Design the motor pinion of a small toy car's gearbox. It drives a PA6 wheel of 40 teeth, module 0.5, 20° pressure angle, profile shift −0.3, at a centre distance of 12 mm. The first stage must reduce 5 to 1.

Measured from the motor's front face, the wheel's teeth lie from 5.4 to 7.9 mm. The motor's shaft is 2 mm thick, knurled, and ends at 9.5 mm. The gearbox wall takes the first 3.8 mm; beyond it there is free room to 16 mm.

The motor runs at 6,000 rpm with 0.4 mN·m and stalls at 1.2 mN·m, which a child holding the wheels will cause often. The pinion is fitted at the factory and must never slip. Grease is light and noise matters. 100,000 a year.

Five to one against 40 teeth means 8 teeth, and so few bring two troubles: a weak root and pointed tips.

A profile shift of +0.3 cancels the wheel's −0.3 and keeps the 12 mm centres. It lifts the root circle to 2.95 mm, which leaves 0.5 mm of wall over the bore; without it there would be 0.35 mm. It also lessens the undercut. The tips are cut back to 0.85 of a module, which leaves them 0.22 mm wide. At a full module they would be under 0.1 mm.

Acetal runs quietly against PA6 and moulds these teeth in one shot. A stall puts only 0.6 N on a tooth.

The bore is 1.96 mm for a press on the 2 mm knurled shaft, with a lead-in at one end. The pinion is 5 mm long. Pressed on until it is flush with the shaft's end, it covers the wheel's 2.5 mm with 0.9 and 1.6 mm to spare, and gives the press its length.

The model, in CadQuery:

```python
"""Pinion. Its axis is z; z = 0 is the end toward the motor, with the bore's lead-in, 4.5 mm from the motor's front face."""

import math
import cadquery as cq

PRESS = 0.04
MODULE, SHIFT, BACKLASH = 0.5, 0.3, 0.1
PINION_TEETH = 8
ADDENDUM = 0.85  # in modules
MOTOR_SHAFT = 2
PINION_WIDTH = 5


def polar(radius, degrees):
    return radius * math.cos(math.radians(degrees)), radius * math.sin(math.radians(degrees))


def gear_face(teeth, shift):
    """Involute teeth, 20 degrees, the first on the x axis. The wheel's teeth are long: with all play taken up, its mesh with the pinion keeps a contact ratio of about 1.2."""
    pressure = math.radians(20)
    pitch = MODULE * teeth / 2
    base, root, tip = pitch * math.cos(pressure), pitch + MODULE * (shift - 1.35), pitch + MODULE * (shift + ADDENDUM)
    thickness = MODULE * (math.pi / 2 + 2 * shift * math.tan(pressure)) - BACKLASH / 2

    def flank(radius, middle, side):
        roll = math.acos(min(base / radius, 1))
        half = thickness / (2 * pitch) + math.tan(pressure) - pressure - math.tan(roll) + roll
        return polar(radius, middle + side * math.degrees(half))

    halfway = (base + tip) / 2
    profile = cq.Workplane("XY").moveTo(*flank(root, 0, -1))
    for n in range(teeth):
        middle = 360 * n / teeth
        profile = (
            profile.lineTo(*flank(base, middle, -1))
            .threePointArc(flank(halfway, middle, -1), flank(tip, middle, -1))
            .lineTo(*flank(tip, middle, 1))
            .threePointArc(flank(halfway, middle, 1), flank(base, middle, 1))
            .lineTo(*flank(root, middle, 1))
        )
        if n < teeth - 1:
            profile = profile.lineTo(*flank(root, middle + 360 / teeth, -1))
    return profile.close()


bore_radius = (MOTOR_SHAFT - PRESS) / 2
lead_in = 0.25
bore = (
    cq.Workplane("XZ")
    .polyline([
        (0, 0),
        (bore_radius + lead_in * math.tan(math.radians(35)), 0),
        (bore_radius, lead_in),
        (bore_radius, PINION_WIDTH),
        (0, PINION_WIDTH),
    ])
    .close()
    .revolve(360, (0, 0), (0, 1))
)

result = gear_face(PINION_TEETH, SHIFT).extrude(PINION_WIDTH).cut(bore)
```
